- Hinge pin between the mast and the lifting boom of a glazing machine.
- Datum: middle of the pin.
- The boom's two cheek plates hold it: 15 mm thick, inner faces 50 mm to each side, bored 30 mm in line.
- The mast's boss turns on it with two PTFE-lined bushes, 30 mm bore and 26 long, centred 36.5 mm to each side.
- Movement: 63 degrees, slowly, some dozens of times a day.
- Load: up to 30 kN across the pin when both lift actuators push at their peak.
- It must not creep out sideways, and a dealer must be able to draw it in the field.
- No greasing; rain and dust. 120 a year.

A plain pin is enough; what matters is its surface and how it is kept in. I turn it from 42CrMo4, then harden it and grind it to 29.91 mm, and 0.02 mm of hard chrome brings it to 29.95 mm. The linings get a hard, smooth journal with 0.05 mm of play. A black finish would add next to nothing to the size, but it hardly keeps rust off, and this pin stands in the rain without grease: a rusty journal wears the linings away, and a pin rusted into the cheeks can't be drawn in the field. The threads are plugged during plating, so that their screws still fit. The model shows the pin as ground, under the chrome.

Each side carries 15 kN, with 21 mm from the middle of the cheek to the middle of the bush. That makes 315 Nm and 120 MPa of bending, and the bushes see 19 MPa.

The length is 130.4 mm, 0.4 more than over the cheeks. Washers screwed to the end faces therefore bear on the pin and don't squeeze the boom. Both ends have an M8 thread 18 mm deep. With the washers off, the same thread takes a longer screw to pull the pin out. Bevelled ends lead it through the bushes.

The part in build123d (millimetres):

```python
"""Pivot pin."""

from build123d import *

Z = Vector(0, 0, 1)
SIDES = (-1, 1)  # the pin's two ends, along z
G18, G14 = 9.73, 13.16  # pipe threads G1/8 and G1/4, ISO 228
PITCH = {4: 0.7, 5: 0.8, 6: 1, 8: 1.25, G18: 0.907, 10: 1.5, 12: 1.75, G14: 1.337, 16: 2, 20: 1.5, 22: 1.5, 30: 1.5, 40: 1.5}
RUN = 0.05  # play of the finished pin in its bushes
CHROME = 0.02  # thickness of the hard chrome; the pin is drawn as ground, without it
PIN_D = 30
OUTER = (100, 5)
CHEEK_T = 15


def outline(*points):
    """A closed sketch through the points; a third number rounds that corner."""
    area = sum(a[0] * b[1] - a[1] * b[0] for a, b in zip(points, points[1:] + points[:1]))
    with BuildSketch() as sketch:
        Polygon(*[p[:2] for p in (points if area > 0 else points[::-1])], align=None)
        for x, y, radius in (p for p in points if len(p) > 2):
            fillet(sketch.vertices().sort_by_distance((x, y, 0))[0], radius)
    return sketch.sketch


def lathe(*points):
    """Revolves an outline of (radius, z) about z."""
    revolve(Plane.XZ * outline(*points), Axis.Z)


def at(point, way, x=None):
    """A place whose z axis points along `way`."""
    way = Vector(way).normalized()
    return Plane(point, x or ((0, 1, 0) if abs(way.X) > 0.9 else Vector(1, 0, 0) - way * way.X), way).location


def drill(diameter, depth, *places, tip=False):
    """Holes along -z of each place; with `tip` they end in the drill's point."""
    r = diameter / 2
    with BuildPart(mode=Mode.PRIVATE) as tool:
        lathe((0, 0), (r, 0), (r, -depth), (0, -depth - tip * 0.6 * r))
    add([place * tool.part for place in places], mode=Mode.SUBTRACT)


def tapped(size, depth, *places):
    """Blind threads, drilled three pitches deeper."""
    drill(size, depth, *places)
    drill(core(size), depth + 3 * PITCH[size], *places, tip=True)


def core(size):
    return round((size - PITCH[size]) * 20) / 20


def stepped(start, *steps, lead=1):
    """A turned shaft from z = start upward in (diameter, length) steps; each edge that a part is slid over has a lead-in."""
    points, z = [(0, start)], start
    for (before, _), (d, length), (after, _) in zip([(0, 0), *steps], steps, [*steps[1:], (0, 0)]):
        low, high = (min(lead, length / 4) * (d - other > 2.5 * lead) for other in (before, after))
        points += [(d / 2 - low, z)] * bool(low) + [(d / 2, z + low), (d / 2, z + length - high)] + [(d / 2 - high, z + length)] * bool(high)
        z += length
    lathe(*points, (0, z))


diameter = PIN_D
length = OUTER[0] + 2 * CHEEK_T + 0.4
deep = 18

with BuildPart() as part:
    stepped(-length / 2, (diameter - RUN - 2 * CHROME, length))
    tapped(8, deep, *[at((0, 0, end * length / 2), end * Z) for end in SIDES])

result = part.part
```
